Design the flank panel of a pool robot. It hides track drive and floats, and takes the knocks when the robot slides along a wall. Coordinates are x along the travel and y outward, both from the robot's middle, and z from the floor.

- Parts inside reach y = 198; the robot may not pass y = 230.
- Brushes reach x = ±234 and must meet a wall before the panel does.
- The upper shell's edge runs along the flank at z = 170.4 and comes down the ends at y = 125. At x = ±74 to ±90 its rim is 3 mm thick, with its inner face at about y = 181.
- Four cored holes face down at z = 29.5, at x = ±86 and ±150, y = 190.6.
- Float studs end at y = 176, at (x, z) = (±104, 96) and (±100, 140).
- The track reaches y = 183. Its bottom run lies below about z = 10, and the lugs of its upper run reach about z = 84 under the lower studs.
- No fixing may show from the side. Sun and chlorine; 60,000 a year.

No screw may show on the flank, so the panel hangs at the top and is screwed at the bottom. Two tabs reach up behind the shell's rim. The panel goes on 4 mm low, is pushed up until they hook, and four screws from below hold it there.

ASA keeps its colour in sun. Injection moulding gives the curved skin with a 3 mm wall, and one straight slide forms the four screw holes.

The outer face is flat at y = 207, which clears the parts inside and makes the robot 414 mm wide. The ends curve round to meet the shell and stop about 10 mm behind the brushes. The lower edge stays 22 mm above the floor, clear of the track's bottom run. The screw heads sit under their lugs and reach down to z = 23. An edge level with the lugs, at z = 26, would show 3 mm of them from the side, which the brief forbids; at z = 22 it hides them with 1 mm to spare.

Four upright ribs inside end 0.3 mm from the float studs, so a knock on the broad flat is passed to the chassis. The two lower ribs are 4 mm shorter than the upper ones and start at z = 90, so that with the panel 4 mm low they pass 2 mm above the track's lugs. At full length they would start at z = 86, reach down to z = 82 during fitting and catch up to 2 mm into the lugs. A shallow arch, 0.9 mm deep, runs along the lower edge and leaves a wall of 2.1 mm there.

The part in CadQuery (millimetres):

```python
"""Side cover. It goes on low and is pushed up, so that its tabs hook behind the shell; four screws from below hold it there.

Drawn on the flank at negative y: outward is -y here."""

import math
import cadquery as cq

WALL = 3  # the panel's skin
THIN = 2.5  # thickness of the tabs
DRAFT = 1
FINE = 0.6  # draft of the ribs
SHUT = 3  # lean of the faces on which cavity and core shut
CLEAR = {2.9: 3.4, 3.5: 4.2, 4.2: 5, 4.8: 5.6}
SKIN = [(14, 221, 222, 7), (30, 230, 229, 7), (52, 236, 238, 5.6), (80, 231, 238, 4.1), (98, 223, 221, 3.9), (114, 209, 210.5, 4.1),
        (131, 192, 200, 4.6), (146, 187, 190, 5), (170, 184, 185, 5), (186, 180, 183, 5), (196, 171, 177, 4.9), (201, 162, 167, 4.7),
        (205, 153, 151, 4.5), (218, 122, 120, 3.8), (230, 82, 82, 3), (238, 30, 30, 2.5)]
FLANK = 207  # flat of the side covers
COVER_LOW, COVER_TOP, COVER_IN = 22, 170, 125  # lower edge, which hides the screw heads; upper seam, seam on the ends
LUG_LOW = 26.2  # underside of the screw lugs
SKIRT_LOW = 96  # lower edge of the shell over the brushes
COVER_SCREWS, COVER_SCREW_Y = (86, 150), 190.6  # from below into the brush holders
COVER_TABS, COVER_TAB_Y, COVER_DROP = (74, 90), (180.9, 180.3), 4  # tabs that hook up behind the shell's rim
TRIM_STUDS = [(-104, 96), (104, 96), (-100, 140), (100, 140)]
RIB_LOW = 90  # no rib starts lower, so that all pass above the track's lugs while the panel is low
HOLDER_H = 12.5
BRUSH_Z = 42
PLATE_Y = 186  # inner face of the holders and the gear covers
TRIM_FLOAT_OUT = 176
SLIDE_FRONT = 185


def slope(degrees):
    return math.tan(math.radians(degrees))


def outline(corners, inset, out):
    """A closed outline on the flank through convex corners (x, z, radius), moved inward by inset."""
    points = [cq.Vector(x, z) for x, z, _ in corners]
    turns = []
    for k, (p, (_, _, r)) in enumerate(zip(points, corners)):
        a, b = (p - points[k - 1]).normalized(), (points[(k + 1) % len(points)] - p).normalized()
        p = p + cq.Vector(-a.y - b.y, a.x + b.x) * (inset / (1 + a.dot(b)))
        reach = (r - inset) * math.tan(math.acos(a.dot(b)) / 2) if r else 0
        turns.append((p - a * reach, a, p + b * reach))
    edges = []
    for (start, way, end), following in zip(turns, turns[1:] + turns[:1]):
        if (end - start).Length > 1e-6:
            edges.append(cq.Edge.makeTangentArc(start, way, end))
        edges.append(cq.Edge.makeLine(end, following[0]))
    return cq.Wire.assembleEdges(edges).moved(cq.Location(cq.Plane.named("XZ", origin=(0, -out, 0))))


def flank_block(x0, x1, z0, z1, out, inner, draft):
    """A block from the distance out, where it has its size, inward to the distance inner, narrowing by the draft."""
    return (
        cq.Workplane("XZ", origin=((x0 + x1) / 2, -out, (z0 + z1) / 2))
        .rect(x1 - x0, z1 - z0)
        .extrude(inner - out, taper=draft)
    )


def even(rows, count):
    """Rows at even steps along smooth curves that pass through the given ones without overshoot."""
    steps = [math.dist(a[:3], b[:3]) for a, b in zip(rows, rows[1:])]
    rates = [[(v - u) / h for u, v in zip(a, b)] for a, b, h in zip(rows, rows[1:], steps)]
    slopes = [rates[0], *([2 * p * q / (p + q) if p * q > 0 else 0 for p, q in zip(a, b)] for a, b in zip(rates, rates[1:])), rates[-1]]
    out = []
    for i in range(count):
        s, k = i * sum(steps) / (count - 1), 0
        while k < len(steps) - 1 and s > steps[k]:
            s, k = s - steps[k], k + 1
        t, h = s / steps[k], steps[k]
        out.append([(1 + 2 * t) * (1 - t) ** 2 * a + t * (1 - t) ** 2 * h * p + t * t * (3 - 2 * t) * b + t * t * (t - 1) * h * q
                    for a, b, p, q in zip(rows[k], rows[k + 1], slopes[k], slopes[k + 1])])
    return out


def plan_points(z, a, b, n, count=40):
    points = []
    for k in range(count):
        angle = math.radians(90 + 360 * k / count)
        c, s = math.cos(angle), math.sin(angle)
        size = (abs(c / a) ** n + abs(s / b) ** n) ** (1 / n)
        points.append(cq.Vector(c / size, s / size, z))
    return points


def loop_through(points):
    return cq.Wire.assembleEdges([cq.Edge.makeSpline(points, periodic=True, parameters=list(range(len(points) + 1)))])


def skin(wall=0):
    """The robot's body as one smooth solid, or the room that a wall of that thickness leaves in it."""
    grid = [plan_points(*row) for row in even(SKIN, 36)]
    rings = []
    for i, ring in enumerate(grid):
        below, above = grid[max(i - 1, 0)], grid[min(i + 1, len(grid) - 1)]
        normals = [(ring[(k + 1) % len(ring)] - ring[k - 1]).cross(above[k] - below[k]).normalized() for k in range(len(ring))]
        points = [p - n * wall for p, n in zip(ring, normals)]
        if i in (0, len(grid) - 1):
            points = [cq.Vector(p.x, p.y, ring[0].z - wall) for p in points]
        rings.append(loop_through(points))
    return cq.Workplane(obj=cq.Solid.makeLoft(rings))


def cover_seam():
    """The seam between shell and side cover, seen from the end: low on the end, at its corner, beyond the flank."""
    corner, lean = COVER_TOP - (SLIDE_FRONT - COVER_IN) * slope(SHUT), slope(SHUT)
    return [(-COVER_IN + (corner - SKIRT_LOW) * lean, SKIRT_LOW), (-COVER_IN, corner), (-FLANK - 40, corner + (FLANK + 40 - COVER_IN) * lean)]


def cover_trim():
    """What is left of the skin for a side cover, seen from the end."""
    lower = [(-FLANK - 40, COVER_LOW - 0.6), (WALL + 1 - FLANK, COVER_LOW), (-PLATE_Y - 4, COVER_LOW + (FLANK - WALL - PLATE_Y - 5) * slope(SHUT))]
    inner = (-PLATE_Y - 1, SKIRT_LOW - 4)
    return (
        cq.Workplane("YZ", origin=(-300, 0, 0))
        .polyline([*cover_seam(), *lower, inner])
        .close()
        .extrude(600)
        .edges(cq.selectors.NearestToPointSelector((0, *inner)))
        .fillet(12)
    )


def cover_tabs(out, inner, z0, z1, wider=0):
    """Two blocks along the shell's rim, from that far outside the tabs' outer faces to that far inside."""
    (x0, x1), (y0, y1), spread = COVER_TABS, COVER_TAB_Y, wider + (out + inner) * slope(SHUT)
    plan = [(x0 - spread, -y0 - out), (x1 + spread, -y1 - out), (x1 + wider, inner - y1), (x0 - wider, inner - y0)]
    tab = (
        cq.Workplane("XY", origin=(0, 0, z0 - 2))
        .polyline(plan)
        .close()
        .extrude(z1 - z0 + 4)
        .intersect(flank_block(-100, 100, z0, z1, 195, 170, DRAFT))
    )
    return tab.mirror("YZ", union=True)


def tab_rebates():
    """Room for the shell's rim outside the tabs."""
    return cover_tabs(12, 0, COVER_TOP - 0.6, COVER_TOP + 10, 0.5)


def cover_holes():
    return (
        cq.Workplane("XY", origin=(0, 0, COVER_LOW - 30))
        .pushPoints([(hand * x, -COVER_SCREW_Y) for x in COVER_SCREWS for hand in (-1, 1)])
        .circle(CLEAR[4.2] / 2)
        .extrude(BRUSH_Z - HOLDER_H + 0.5 - (COVER_LOW - 30))
    )


lug_top = BRUSH_Z - HOLDER_H + (FLANK - 1.5 - PLATE_Y) * slope(DRAFT)

beyond_flank = cq.Workplane("XY", origin=(0, -300, 0)).box(600, 300 - FLANK, 300, centered=(True, False, False))
flat_wall = cq.Workplane("XY", origin=(0, -300, 0)).box(600, 300 + WALL - FLANK, 300, centered=(True, False, False))
cover = skin().intersect(cover_trim()).cut(beyond_flank).cut(skin(WALL).cut(flat_wall))

# shallow arch along the lower edge
arch = [(-196, 10, 0), (196, 10, 0), (180, 34, 60), (80, 70, 330), (-80, 70, 330), (-180, 34, 60)]
arch_wires = [outline(arch, 0, FLANK + 0.2), outline(arch, 1.1 * slope(60), FLANK - 0.9)]
cover = cover.cut(cq.Workplane(obj=cq.Solid.makeLoft(arch_wires, True)))

# lean on the floats' studs
rib_room = skin(1.6)
for x, z in TRIM_STUDS:
    rib = flank_block(x - 1.1, x + 1.1, max(z - 10, RIB_LOW), z + 10, FLANK - 2, TRIM_FLOAT_OUT + 0.3, FINE)
    cover = cover.union(rib.intersect(rib_room))

cover = cover.union(cover_tabs(2.4, THIN, COVER_TOP - 5, COVER_TOP + COVER_DROP))
for x in COVER_SCREWS:
    for hand in (-1, 1):
        cover = cover.union(flank_block(hand * x - 7, hand * x + 7, LUG_LOW, lug_top, FLANK - 1.5, PLATE_Y + 0.2, DRAFT))
cover = cover.cut(tab_rebates()).cut(cover_holes())

result = cover
```
